At each corner of a drone's belly, leg screws and a payload standoff pull on a thin plastic skin. Design the piece that spreads those loads inside. One design must serve all four corners, which mirror each other; that makes 1,200 a year.

Datum: centre of the skin's inner floor, x sideways, y forward. For one corner:
- M4 leg screws at (76, 80) and (110, 80). The outer one's 7.6 mm head sits directly on your piece.
- An M4 payload standoff, 7 mm across flats, comes up through the skin at (94, 34) and bears on your underside.
- The frame's floor plate lies 3 mm above the skin and rests on your piece.

A hard landing pushes up with about 320 N at the corner; the payload pulls down with 12 N. The floor is flat to radius 141. Keep clear of a 12 mm membrane at (66, 58).

Three screws and a fixed 3 mm gap call for a flat plate, so it is laser-cut from 3 mm 6061-T6. With nothing on either face it can be turned over, and one blank fits left and right corners.

The outline is the triangle of the three screws, grown by 8 mm. That leaves 5.7 mm of metal round most of each 4.5 mm hole and stays 3 mm off the membrane.

The outer leg screw lies at radius 136, so the edge there is cut to the floor's 141 mm circle. The remaining 5 mm from the screw's centre still carries the whole 7.6 mm head. The standoff hole is also 4.5 mm, so the hexagon bears on metal and not on the skin.

CAD program (build123d, mm):

```python
"""Backing plate."""

from build123d import *

M4_CLEAR = 4.5
HULL_R = 171
BILGE_R = 30
STRUT_Y = 80
LEG_SCREWS = (76, 110)
BACKING_T = 3
DAMPERS = [(x, y) for x in (94, -94) for y in (34, -34)]

holes = [(x, STRUT_Y) for x in LEG_SCREWS] + DAMPERS[:1]
with BuildPart() as plate:
    with BuildSketch() as outline:
        Polygon(*holes[::-1], align=None)
        offset(amount=8)
        Circle(HULL_R - BILGE_R, mode=Mode.INTERSECT)
        with Locations(*holes):
            Circle(M4_CLEAR / 2, mode=Mode.SUBTRACT)
    extrude(outline.sketch, amount=BACKING_T, dir=(0, 0, 1))

result = plate.part
```
